A spring-applied brake of 4 N m, 84 mm in diameter, has to be carried on the rear end of a coil winder's spindle housing, true to the spindle. Taking the housing's end face as datum, the bore is 47 H7 with a floating bearing 2 mm inside it, four M4 threads lie on a 56.5 mm circle, a 38 mm spindle nut turning at 6,000 rpm stands out 8.5 mm, and the spindle shoulder that stops the brake's hub lies 10 mm out, in which plane the brake's mounting face must also lie. The brake is fixed by three M4 screws on a 76 mm circle, one of them in line with a housing thread, and covers everything inside that circle down to its 35 mm bore; production is 500 machines a year with one brake each.

The brake's face must lie level with the spindle's shoulder, so the plate is 10 mm thick. I turn it from 6061, 84 mm across like the brake, and anodise it.

A pilot of 46.96 mm enters the housing's bore and centres the plate on the spindle. It is 1.5 mm long and so ends 0.5 mm short of the bearing, which can still float. The 42 mm bore clears the turning nut by 2 mm all round.

The brake covers the screws that hold the plate, so these four are countersunk flush with its face. The brake's own three screws go into M4 threads through the full 10 mm. Where a countersink and a thread lie in line, 3.3 mm of metal stays between them.

The torque asks little: 4 N m / (3 × 0.038 m) = 35 N a screw at the brake, and about the same at the housing.

The model, in CadQuery:

```python
"""Brake plate."""

from math import cos, radians, sin
import cadquery as cq


def polar(r, angle, about=(0, 0)):
    return about[0] + r * cos(radians(angle)), about[1] + r * sin(radians(angle))


def circle_of(d, count, start=45, about=(0, 0)):
    return [polar(d / 2, start + k * 360 / count, about) for k in range(count)]


CLEAR = {3: 3.4, 4: 4.5, 5: 5.5, 6: 6.6, 8: 9}
SUNK_HEAD = {4: (8.96, 2.5), 6: (13.44, 4)}  # across, key
B6005 = (25, 47, 12)
SLIP = 0.04  # taken off a shaft that slides into its bore
HOUSING_X = 284
CAP_HOLES = circle_of(56.5, 4, 0)
THREAD_X = 274
GUK25 = (38, 10.5)
BRAKE_D = 84
BRAKE_HOLES = circle_of(76, 3, 270)
BRAKE_PLATE_T, BRAKE_PLATE_BORE, BRAKE_PILOT = HOUSING_X - THREAD_X, GUK25[0] + 4, 1.5


pilot = (
    cq.Workplane("XY")
    .circle((B6005[1] - SLIP) / 2)
    .circle(BRAKE_PLATE_BORE / 2)
    .extrude(-BRAKE_PILOT)
)

plate = (
    cq.Workplane("XY")
    .circle(BRAKE_D / 2)
    .circle(BRAKE_PLATE_BORE / 2)
    .extrude(BRAKE_PLATE_T)
    .union(pilot)
    .faces("<Z or >Z")
    .edges()
    .chamfer(0.5)
)

plate = (
    plate.faces(">Z")
    .workplane(origin=(0, 0, BRAKE_PLATE_T))
    .pushPoints(BRAKE_HOLES)
    .hole(4)
)

plate = (
    plate.faces(">Z")
    .workplane(origin=(0, 0, BRAKE_PLATE_T))
    .pushPoints(CAP_HOLES)
    .cskHole(CLEAR[4], SUNK_HEAD[4][0], 90)
)

result = plate
```
